- Closes one end of a drawer cabinet between two corner posts and carries five drawer runners. 600 a year.
- Datums: its outer face, the case's lower edge, and the panel's middle from front to back.
- Posts: 350 mm apart and 702 mm high, with grooves 6.2 mm wide and 8.5 mm deep, centred 9 mm from the outer face.
- Top: its underside is at 702 mm. It takes a tongue 6 mm high, between 12 and 17 mm from the outer face.
- Bottom panel: its edge is 10 mm thick, with its upper face at 25 mm, and reaches to 12 mm from the outer face.
- Runners: 380 x 18 mm with round ends, centred at heights of 91, 221, 351, 481 and 611 mm, their backs 16 mm from the outer face. Screws of 3 mm, at -140 and +160 mm, end 5 mm from that face.
- Drawers pass at least 19.5 mm from the outer face.
- A runner may press upward with 430 N, when its drawer hangs full at its stop with 300 N on the front.

The panel is 18 mm fir plywood, varnished. It keeps at least 1.5 mm clear of the passing drawers and covers the screw tips with 5 mm of wood, so the outer face stays whole.

The runners sit in housings 2 mm deep, which take the load off the screws. Spread over 50 mm of housing edge, 430 N is about 4.3 MPa. The housings run out at both sides, because the runners are longer than the panel is wide. Pilot holes of 2 mm go 14 mm deep from the inner face and stop 4 mm short of the outer one.

The side tongues are 6 mm thick, a third of the panel, and 8 mm long, which leaves 0.5 mm for glue in the grooves. A 5 mm tongue enters the top, and a housing 6 mm deep takes the bottom panel. Sheet thickness varies, so the router counts every depth from the outer face, which is the one that must lie flush with the posts.

The model, in CadQuery:

```python
"""End panel. y counts from the middle of its thickness: the outer face is at -9, the inner one at +9."""

import cadquery as cq

DEPTH = 430
ROWS, ROW_PITCH, ROW_GAP = 5, 130, 2
UPRIGHT_W = 40
WALL_T, PROUD = 18, 2  # the panel's thickness, and how far the front post stands proud of it inside
RAIL_H = 25
LIPPING_W = 12
FIT = 0.2
TONGUE_T, TONGUE_L = 6, 8
HOUSING = 6
WALL_EDGE = 16
BOTTOM_EDGE = 10
RUNNER_L, RUNNER_H, RUNNER_T, RUNNER_HOUSING = 380, 18, 9.5, 2
RUNNER_HOLES = (-140, 160)  # uneven, as the cabinet's inner walls carry such runners on both faces, and screws must miss
RUNNER_SCREW_L = 20
RUNNER_PILOT = 2
SCREW_SUNK = 0.5
PILOT_OVER = 1
CASE_H = ROWS * ROW_PITCH + ROW_GAP + 2 * RAIL_H
TOP_TONGUE = (WALL_T + WALL_EDGE) / 2 - LIPPING_W
PANEL_W = DEPTH - 2 * UPRIGHT_W
MIDDLE_T = WALL_T + 2 * PROUD
ROW_Z = [CASE_H / 2 + (k - (ROWS - 1) / 2) * ROW_PITCH for k in range(ROWS)]
RUNNER_PILOT_DEPTH = RUNNER_SCREW_L + SCREW_SUNK + PILOT_OVER - RUNNER_T + RUNNER_HOUSING


def runner_seats(pilot_depth=RUNNER_PILOT_DEPTH):
    """What the housings and pilot holes of five runners take out of the inner face. The housings run on into the posts."""
    housings = (
        cq.Workplane("XZ", origin=(0, MIDDLE_T / 2, 0))
        .pushPoints([(0, z) for z in ROW_Z])
        .slot2D(RUNNER_L + FIT, RUNNER_H + FIT)
        .extrude(PROUD + RUNNER_HOUSING)
    )
    pilots = (
        cq.Workplane("XZ", origin=(0, WALL_T / 2, 0))
        .pushPoints([(x, z) for x in RUNNER_HOLES for z in ROW_Z])
        .circle(RUNNER_PILOT / 2)
        .extrude(pilot_depth)
    )
    return housings.union(pilots)


panel = (
    cq.Workplane("XY")
    .rect(PANEL_W, WALL_T)
    .extrude(CASE_H)
    .union(cq.Workplane("XY").rect(PANEL_W + 2 * TONGUE_L, TONGUE_T).extrude(CASE_H))
)

# tongue into the top
panel = panel.union(
    cq.Workplane("XY", origin=(0, WALL_EDGE / 2 - TOP_TONGUE, CASE_H))
    .box(PANEL_W, TOP_TONGUE, HOUSING, centered=(True, False, False))
)

# housing for the bottom
panel = panel.cut(
    cq.Workplane("XY", origin=(0, WALL_T / 2 - HOUSING, RAIL_H - BOTTOM_EDGE / 2))
    .box(PANEL_W, HOUSING, BOTTOM_EDGE + FIT, centered=(True, False, True))
)

result = panel.cut(runner_seats())
```
